Behind the wrist of a robot arm, a turning piece joins the roll drive to the wrist fork and helps to house a coiled cable. Datum: the forearm's end face on the roll axis, z forward.

- Drive: a knurled metal bush, 22 mm across, pressed in from the front. It carries M3 set screws at z 8, at 180° and 270°, which need a key from outside.
- Fork: rear face at z 15, 60 mm square, with M3 inserts at (±23, ±23) for M3 × 16 screws put in from behind. Two 4 mm pins at (13, 25) and (−13, −25) stand 5 mm proud.
- Cable: 3 mm thick. Its coil needs radius 15 to 26.4 and 13 mm of height; the forearm gives the 8.5 mm behind z 0. It goes on into the fork near −30°.
- Load: 1.2 N m about the axis, 1 N m of bending.
- Turns ±150° past the fixed forearm. 40 a year.

The collar fills the space between forearm and fork: a 60 mm square with 4 mm corner facets, from z 0.5 to z 15. The 0.5 mm gap lets it turn past the forearm.

A ring groove in its back reaches z 4.5 and completes the 13 mm that the coil needs. An arc-shaped opening, 10.4 mm wide, leads the cable on into the fork without a sharp turn. In front of the groove 10.5 mm of material remains for the loads.

It is printed in PETG with five wall lines, front face down. The bush's seat is then bored to 21.94 mm, square to that face, because any tilt here would show at the tool. Between seat and groove stands a 4 mm wall.

Four fork screws sink into the back, with 10 mm of plastic under their heads, so they clear the forearm. The pin holes have 0.2 mm of play. Two radial holes let a key reach the set screws.

The model, in CadQuery:

```python
"""Collar. Turns with the roll hub; the wrist cable winds in the groove in its back.

The origin lies on the roll axis, 130 mm behind the forearm's end face: the brief's z 0 is z 130 here.
"""

import math
import cadquery as cq

PLAY = 0.3
PRESS = 0.06
EDGE = 0.3
DOWEL = 4
DOWEL_L = 10
CAP_HEAD = {2: 3.8, 3: 5.5, 4: 7, 5: 8.5}
CLEAR = {2: 2.4, 2.5: 2.9, 3: 3.4, 4: 4.5, 5: 5.5, 6: 6.6}
BUSH_D = 22
COIL_R, COIL_Z = (15, 26.4), (121.5, 134.5)  # the room in which the wrist cable winds round the roll hub
COLLAR_S, COLLAR_Z, COLLAR_CORNER, COLLAR_SCREW_Z, COLLAR_SCREW_Y = 60, (130.5, 145), 4, 138, 26.5
FORK_SCREW_XY, FORK_DOWEL = 23, (13, 25)
SIDES = (-1, 1)  # near, far


def polar(r, angle):
    return r * math.cos(math.radians(angle)), r * math.sin(math.radians(angle))


rear, front = COLLAR_Z
recess = CAP_HEAD[3] + 0.7

collar = (
    cq.Workplane("XY", origin=(0, 0, rear))
    .rect(COLLAR_S, COLLAR_S)
    .extrude(front - rear)
    .edges("|Z")
    .chamfer(COLLAR_CORNER)
)

groove = (
    cq.Workplane("XY", origin=(0, 0, rear))
    .circle(COIL_R[1])
    .circle(COIL_R[0])
    .extrude(COIL_Z[1] - rear)
)

# the cable's way into the fork
inner, outer = COIL_R[0] + 0.5, COIL_R[1] - 0.5
cable_way = (
    cq.Workplane("XY", origin=(0, 0, rear))
    .moveTo(*polar(outer, -45))
    .threePointArc(polar(outer, -5), polar(outer, 35))
    .tangentArcPoint(polar(inner, 35), relative=False)
    .threePointArc(polar(inner, -5), polar(inner, -45))
    .tangentArcPoint(polar(outer, -45), relative=False)
    .close()
    .extrude(front - rear)
)

collar = collar.cut(groove).cut(cable_way)

# bore for the bush, with a lead-in
collar = (
    collar.faces(">Z")
    .workplane(origin=(0, 0, front))
    .hole(BUSH_D - PRESS)
    .edges(cq.selectors.NearestToPointSelector((0, 0, front)))
    .chamfer(EDGE)
)

# collar screws, from the two sides to the roll axis
for side in ("<X", "<Y"):
    collar = (
        collar.faces(side)
        .workplane(origin=(0, 0, COLLAR_SCREW_Z))
        .cboreHole(CLEAR[3], recess, COLLAR_S / 2 - COLLAR_SCREW_Y, COLLAR_S / 2)
    )

# fork screws, with their heads in the back
collar = (
    collar.faces("<Z")
    .workplane(origin=(0, 0, rear))
    .rarray(2 * FORK_SCREW_XY, 2 * FORK_SCREW_XY, 2, 2)
    .cboreHole(CLEAR[3], recess, front - 10 - rear)
)

# fork dowels
collar = (
    collar.faces(">Z")
    .workplane(origin=(0, 0, front))
    .pushPoints([(s * FORK_DOWEL[0], s * FORK_DOWEL[1]) for s in SIDES])
    .hole(DOWEL + 0.2, DOWEL_L / 2 + PLAY)
)

result = collar
```
